A servo motor drives a planetary gearhead through a hub, which also carries the sun gear. It must grip a plain shaft, since the motor has no key.

Measured from the hub's motor end:
- The 19 mm motor shaft reaches in 27 mm. A slit sleeve, 21.98 mm outside and 28 mm long, fills the space around it.
- A 30 x 42 x 7 mm ball bearing sits from 22 to 29 mm, held by a 1.5 mm retaining ring for a 28.6 mm groove.
- A shaft seal for 20 mm runs from 33.5 to 39.5 mm.
- The sun's shank, 10.04 mm across and 12 mm long, presses in from the far end, at 41 mm.
- A fixed cover surrounds the hub: 45 mm bore from 11.5 to 16.7 mm, then 38 mm.
- A key reaches in from above through an 11 mm hole, 15 mm off the axis and 6.5 mm from the end.
- 4.7 Nm at 3,000 rpm, balanced.
- 400 a year.

The hub is turned from 42CrMo4, with all its seats on one axis, and then slit. The motor end is 40 mm across. Steps of 33, 30.01 and 20 mm follow for cover, bearing and seal.

The 22 mm bore is 28 mm deep, 1 mm more than the shaft needs. A 10 mm bore behind it takes the sun's shank.

A saw slit of 1.5 mm runs lengthwise through one side. A cross slit at 12.5 mm frees that band from the rest, so clamping does not distort the bearing seat. An M5 screw closes it, 15 mm off the axis and in line with the key's way in. At 7 kN of screw force and a friction of 0.12, the grip is at least 2 × 0.12 × 7,000 N × 9.5 mm = 16 Nm, over three times the motor's torque.

Slits and screw seat leave one side light. A hole of 13 mm, 7 mm deep, in the opposite rim balances that and keeps about 2 mm of wall to the bore.

CAD program (OpenSCAD, mm):

```openscad
// Clamp hub.

$fn = 180;
eps = 0.01;

BEARING_GRIP = 0.01;  // k5 seats
INPUT_SEAL_D = 20;
CLAMP_D = 40;
CLAMP_BORE = 22;
CLAMP_HUB_L = 41;
CLAMP_BORE_L = 28;
SHAFT_BORE = 10;
EDGE = 0.3;

SLIT = 1.5;
SLIT_SAW = 50;
CROSS_SLIT_Z = 12.5;
CLAMP_SCREW_X = -15;
CLAMP_SCREW_Z = 6.5;
CLAMP_SEAT = 5;
CLAMP_HEAD_HOLE_D = 5.5;
CLAMP_HEAD_D = 9;
CLAMP_THREAD_D = 5;
CLAMP_THREAD_L = 16;

// offsets the slits and the clamp screw's seat
BALANCE_HOLE_D = 13;
BALANCE_HOLE_DEPTH = 7;
BALANCE_HOLE_Y = -2;
BALANCE_HOLE_Z = 8;

SLIT_END = [CLAMP_SCREW_X, CROSS_SLIT_Z + 1 - SLIT_SAW / 2];  // centre of the lengthwise slit's round end

// [r, z] along the outside, bottom to top
outside = [
    [CLAMP_D / 2 - EDGE, 0],
    [CLAMP_D / 2, EDGE],
    [CLAMP_D / 2, 16 - EDGE],
    [CLAMP_D / 2 - EDGE, 16],
    [33 / 2, 16],
    [33 / 2, 22 - EDGE],
    [33 / 2 - EDGE, 22],
    [(30 + BEARING_GRIP) / 2, 22],
    [(30 + BEARING_GRIP) / 2, 29],
    [28.6 / 2, 29],
    [28.6 / 2, 30.6],
    [30 / 2, 30.6],
    [30 / 2, 33 - EDGE],
    [30 / 2 - EDGE, 33],
    [INPUT_SEAL_D / 2, 33],
    [INPUT_SEAL_D / 2, CLAMP_HUB_L - EDGE],
    [INPUT_SEAL_D / 2 - EDGE, CLAMP_HUB_L]
];

// [r, z] along the bore, top to bottom
bore = [
    [SHAFT_BORE / 2 + EDGE, CLAMP_HUB_L],
    [SHAFT_BORE / 2, CLAMP_HUB_L - EDGE],
    [SHAFT_BORE / 2, CLAMP_BORE_L + EDGE],
    [SHAFT_BORE / 2 + EDGE, CLAMP_BORE_L],
    [CLAMP_BORE / 2, CLAMP_BORE_L],
    [CLAMP_BORE / 2, EDGE],
    [CLAMP_BORE / 2 + EDGE, 0]
];

module slits() {
    // crosswise, through half of the hub
    translate([-CLAMP_D, -CLAMP_D, CROSS_SLIT_Z])
        cube([CLAMP_D, 2 * CLAMP_D, SLIT]);

    // lengthwise, with the round end that the saw leaves
    translate([SLIT_END[0], 0, SLIT_END[1]])
        rotate([90, 0, 0])
            cylinder(d = SLIT_SAW, h = SLIT, center = true);
}

module clamp_screw_hole() {
    translate([CLAMP_SCREW_X, 0, CLAMP_SCREW_Z]) {
        // clearance hole and seat for the head
        rotate([-90, 0, 0]) {
            cylinder(d = CLAMP_HEAD_HOLE_D, h = CLAMP_D / 2);
            translate([0, 0, CLAMP_SEAT])
                cylinder(d = CLAMP_HEAD_D, h = CLAMP_D / 2 - CLAMP_SEAT);
        }
        // thread, from the slit outwards
        rotate([90, 0, 0])
            cylinder(d = CLAMP_THREAD_D, h = SLIT / 2 + CLAMP_THREAD_L);
    }
}

module balance_hole() {
    translate([CLAMP_D / 2 - BALANCE_HOLE_DEPTH, BALANCE_HOLE_Y, BALANCE_HOLE_Z])
        rotate([0, 90, 0])
            cylinder(d = BALANCE_HOLE_D, h = BALANCE_HOLE_DEPTH + eps);
}

difference() {
    rotate_extrude()
        polygon(concat(outside, bore));
    slits();
    clamp_screw_hole();
    balance_hole();
}
```
